- Guides a drone's battery drawer to its electrical socket, and holds that socket.
- Datum: aircraft centre, underside of the frame plate. The drawer moves along y and leaves at +y.
- Drawer: 133 mm wide, bottom 21.5 mm down. Side runners 2.2 mm wide and 3 mm high, 13 mm down at mid-height. Pushed home, its back is at y = -60.7; a plug housing 37 mm wide at x = -36 reaches y = -86.2, and the plug's nose, 29 mm wide and 12 mm high, 11.7 mm down at mid-height, reaches y = -98.5.
- Power module with socket: 36 × 34 × 15 mm, centred at (-36, -105.5), 11.7 mm down, on 1 mm tape; leads leave sideways.
- Supports: M3, 4.2 mm across, 5 mm proud, at (±75.5, -50), (±75.5, 30), (±75.5, 110), (-61.8, -121.2), (-10.2, -121.2).
- Room: 23 mm down to the shell's floor, which has a 2 mm liner of soft foam under the rails and the module, but none under the drawer; shell opening 142.6 mm wide, sloping outward at 52°, its outer face from y = 155 at 23.8 mm down.
- Drawer 1 kg; landings add 30 N.
- One a year.

Plug and socket must meet blind, so rails and module pocket belong in one piece. Sintered PA12 makes it without tooling and slides well enough on the drawer.

Two rails, 2 mm thick, stand 138 mm apart, which leaves 0.3 mm beside each runner. Ledges above and below each runner leave 0.3 mm too and run nearly the whole length, so the drawer's load is spread over more than 200 mm a side. They flare over the last 5 mm to catch the runners. The rails' ends follow the shell's slope. Rails and module pocket reach 21.5 mm down and so press 0.5 mm into the foam.

A 3 mm cross bar stops the drawer's back at y = -60.7. A flange 18 mm wide stiffens it, and a gap lets the plug housing through.

Behind it the module sits in a pocket with 3 mm side walls, open at the sides for its leads.

Eight ears take the screws. Each has a 4.6 mm counterbore, 5.2 mm deep, that fits over a support and so locates the guide.

CAD program (CadQuery, mm):

```python
"""Battery guide. z = 0 lies 29.5 above the underside of the frame plate; x and y count from the aircraft's centre."""

import math
import cadquery as cq

SKIN = 1
SHELL_T = 0.8
M3_CLEAR = 3.4
CLINCH_HOLE = 4.2
SHELL_APOTHEM = 155
SHELL_ANGLE = 52
FOAM_TAPE = (20, 20, 1)
LOWER_Z, SPACER_L = -28.5, 23                # top of the lower frame plate, which roofs the electronics
UNDER_Z = LOWER_Z - SKIN
BELLY_Z = UNDER_Z - SPACER_L                 # inside of the shell's floor
SHELL_Z = BELLY_Z - SHELL_T
STANDOFF_L = 6
BATTERY = (130, 177, 17)
BATTERY_Y = 30
DRAWER_Z = -51
DRAWER_TOP = -32
DRAWER_WALL = 1.3
DRAWER_END = 2
SNUG, PLAY = 0.2, 0.3                        # round what lies in a printed pocket, and round what slides
DRAWER_W = BATTERY[0] + 2 * (SNUG + DRAWER_WALL)
DRAWER_BACK = BATTERY_Y - BATTERY[1] / 2 - SNUG - DRAWER_END
BATTERY_Z = DRAWER_Z + DRAWER_WALL + BATTERY[2] / 2
RUNNER, RUNNER_Z, RAIL_T, LEDGE_END, CROSS_BAR, CROSS_FLANGE = (2.2, 3), -42.5, 2, 152, 3, (18, 2)
RAIL_X = DRAWER_W / 2 + RUNNER[0] + PLAY
PLUG, PLUG_NOSE, PLUG_X, PLUG_LEAD, MODULE, MODULE_GAP = (34, 20, 15), (29, 14, 12), -36, 6, (36, 34, 15), 4
PLUG_Y = BATTERY_Y - BATTERY[1] / 2 - PLUG_LEAD - PLUG[1]     # the face that its nose stands on
MODULE_Y = PLUG_Y - MODULE_GAP - MODULE[1] / 2
SHOULDER, LEAD_WINDOW, POCKET_WALL = 1.5, 24, 3
EAR, EAR_Y = (9, 7), [-50, 30, 110]


def tan(a):
    return math.tan(math.radians(a))


POCKET_W, POCKET_END = MODULE[0] + 2 * (PLAY + POCKET_WALL), MODULE_Y - MODULE[1] / 2 - SNUG - POCKET_WALL
GUIDE_SCREWS = [*((side * (RAIL_X + RAIL_T + EAR[0] / 2), y) for side in (-1, 1) for y in EAR_Y),
                *((PLUG_X + side * (POCKET_W + EAR[0]) / 2, POCKET_END + EAR[0] / 2) for side in (-1, 1))]


def block(width, y, z, x=0):
    """A box about x, between two places along y and two heights."""
    return cq.Workplane("XY", origin=(x, sum(y) / 2, sum(z) / 2)).box(width, abs(y[1] - y[0]), abs(z[1] - z[0]))


def to_facet(start, low, high):
    """A side view from a place along y to the slope of the shell."""
    facet = lambda z: SHELL_APOTHEM + (z - SHELL_Z) / tan(SHELL_ANGLE)
    return [(start, low), (facet(low), low), (facet(high), high), (start, high)]


back, module_z = DRAWER_BACK - CROSS_BAR, BATTERY_Z - MODULE[2] / 2
around = lambda length: (MODULE_Y - length / 2, MODULE_Y + length / 2)
side_plane = cq.Plane.named("YZ", origin=(RAIL_X, 0, 0))
under_plane = cq.Plane.named("XY", origin=(0, 0, UNDER_Z))

guide = cq.Workplane(side_plane).polyline(to_facet(back, DRAWER_Z, UNDER_Z)).close().extrude(RAIL_T)
for way in (1, -1):   # ledges over and under the runner, flared at the mouth
    z = RUNNER_Z + way * (RUNNER[1] / 2 + PLAY)
    ledge = [(back, z), (LEDGE_END - 5, z), (LEDGE_END, z + way), (LEDGE_END, z + way * RAIL_T), (back, z + way * RAIL_T)]
    guide = guide.union(cq.Workplane(side_plane).polyline(ledge).close().extrude(-RUNNER[0]))
ears = cq.Workplane(under_plane).pushPoints(GUIDE_SCREWS).rect(EAR[0] + RAIL_T, EAR[0]).extrude(-EAR[1])
guide = (
    guide.mirror("YZ", union=True)
    .union(block(2 * RAIL_X, (back, DRAWER_BACK), (DRAWER_Z, UNDER_Z)))
    .union(block(POCKET_W, (POCKET_END, back), (DRAWER_Z, DRAWER_TOP), PLUG_X))
    .union(ears)
    .cut(block(PLUG[0] + 2 * (SNUG + DRAWER_WALL + PLAY), (PLUG_Y - SNUG - SHOULDER - PLAY, DRAWER_BACK), (DRAWER_Z, 0), PLUG_X))
    .cut(block(MODULE[0] + 2 * PLAY, around(MODULE[1] + 2 * SNUG), (module_z - FOAM_TAPE[2], 0), PLUG_X))
    .cut(block(PLUG_NOSE[0] + 2, (MODULE_Y, PLUG_Y), (module_z + 0.5, 0), PLUG_X))
    .cut(block(POCKET_W, (POCKET_END + EAR[0], POCKET_END + EAR[0] + LEAD_WINDOW), (module_z + 1.5, 0), PLUG_X))
    .union(block(2 * RAIL_X, (back, back + CROSS_FLANGE[0]), (UNDER_Z - CROSS_FLANGE[1], UNDER_Z)))
    .copyWorkplane(cq.Workplane(under_plane))
    .pushPoints(GUIDE_SCREWS)   # located on the standoffs
    .cboreHole(M3_CLEAR, CLINCH_HOLE + 2 * SNUG, STANDOFF_L - SKIN + SNUG, EAR[1])
)

result = guide
```
